The forward camera tilts 45° up and down inside a dry dome. Design the fixed yoke that carries its cradle, a single piece for a single vehicle.

Datum: the tilt axis, which runs sideways, and the camera's middle plane. The tray's top is 22 mm below the axis and ends 72 mm behind it. It has M3 threads 85 mm behind the axis, 20 mm to each side. The next unit on it ends 99 mm behind. The cradle fills 32.5 mm to each side, and the camera's plug sweeps a 70 mm radius in the middle. To port, a servo's ears seat 44 mm out, facing outward. Its body, 40.4 × 20 mm, runs from 10.1 mm ahead of the axis to 30.3 mm behind, and its M3 screws sit 49.5 × 10 mm apart. To starboard, a 4 × 13 × 5 mm bearing starts 34 mm out. The servo stalls at 2 N m.

The tray stops well short of the axis, so the yoke must reach forward from a small footing. Base and two arms in one piece of sintered PA12 need no joints to line up, and a single piece pays for no tool.

The base is 7 mm thick and 26 mm long, from the tray's edge to 1 mm short of the next unit. Its nearest corner is √(72² + 15²) = 73.5 mm from the axis, so the plug swings past with 3.5 mm to spare. Two screws hold it.

The arms are 6 mm thick and 32 mm deep. The port one has a window for the servo, with 5.75 mm left above and below. At stall the screw pairs pass on 2000 / 49.5 = 40 N, up at one end and down at the other, so each strip bends under 20 N along the window's 41 mm. That makes 12.5 MPa, or about 14 with the pull along the strip, under a third of what sintered PA12 bears. Its four screw holes take threaded inserts, as nylon threads wear.

The starboard arm has a stepped seat for the bearing, with a 1 mm lip behind it. The seat is reamed to 13.03 mm through the servo's window. The window is too wide to guide the reamer, but it leaves the servo 0.25 mm of play all round: its screws are tightened last, once the cradle turns freely between shaft and bearing.

The part in CadQuery (millimetres):

```python
"""Camera yoke."""

import cadquery as cq

DOME_X = 1320
TRAY_TOP = -22
YOKE_X, YOKE_L, YOKE_T, YOKE_IN, YOKE_SERVO_FACE, YOKE_ARM_T, YOKE_SCREW_Y = 1235, 26, 7, 34, 44, 6, 20
PIVOT_R, PIVOT_W, PIVOT_SEAT = 6.5, 5, 13.03  # bearing 624, bonded in a reamed seat
SERVO_L = 40.4
SERVO_W = 20
SERVO_HOLES = (49.5, 10)
SERVO_AXIS = 10.1
CLEARANCE = {3: 3.4, 4: 4.5, 5: 5.5, 6: 6.6, 8: 9}

SERVO_MIDDLE = SERVO_AXIS - SERVO_L / 2  # from the tilt axis

back, front, top = YOKE_X - YOKE_L / 2 - DOME_X, YOKE_X + YOKE_L / 2 - DOME_X, 16

yoke = (
    cq.Workplane("XY", origin=(YOKE_X - DOME_X, (YOKE_SERVO_FACE - YOKE_IN - YOKE_ARM_T) / 2, TRAY_TOP))
    .box(YOKE_L, YOKE_SERVO_FACE + YOKE_IN + YOKE_ARM_T, YOKE_T, centered=(True, True, False))
)
for y, tip in ((YOKE_SERVO_FACE, 21), (-YOKE_IN, 12)):
    side = [(back, TRAY_TOP), (front, TRAY_TOP), (front + 20, -top), (tip - 4, -top), (tip, 4 - top), (tip, top - 4), (tip - 4, top), (front + 20, top), (back, TRAY_TOP + YOKE_T)]
    yoke = yoke.union(cq.Workplane("XZ", origin=(0, y, 0)).polyline(side).close().extrude(YOKE_ARM_T))

servo = cq.Workplane("XZ", origin=(SERVO_MIDDLE, YOKE_SERVO_FACE, 0))
pivot = cq.Workplane("XZ", origin=(0, -YOKE_IN, 0))
screws = (
    cq.Workplane("XY", origin=(YOKE_X - DOME_X, 0, TRAY_TOP))
    .pushPoints([(0, -YOKE_SCREW_Y), (0, YOKE_SCREW_Y)])
    .circle(CLEARANCE[3] / 2)
    .extrude(YOKE_T)
)

yoke = (
    yoke
    .cut(servo.box(SERVO_L + 0.5, SERVO_W + 0.5, 3 * YOKE_ARM_T))
    .cut(screws)
    .cut(servo.rarray(*SERVO_HOLES, 2, 2).circle(4 / 2).extrude(YOKE_ARM_T))
    .cut(pivot.circle(PIVOT_SEAT / 2).extrude(PIVOT_W))
    .cut(pivot.circle(PIVOT_R - 1.5).extrude(YOKE_ARM_T))
)

result = yoke
```
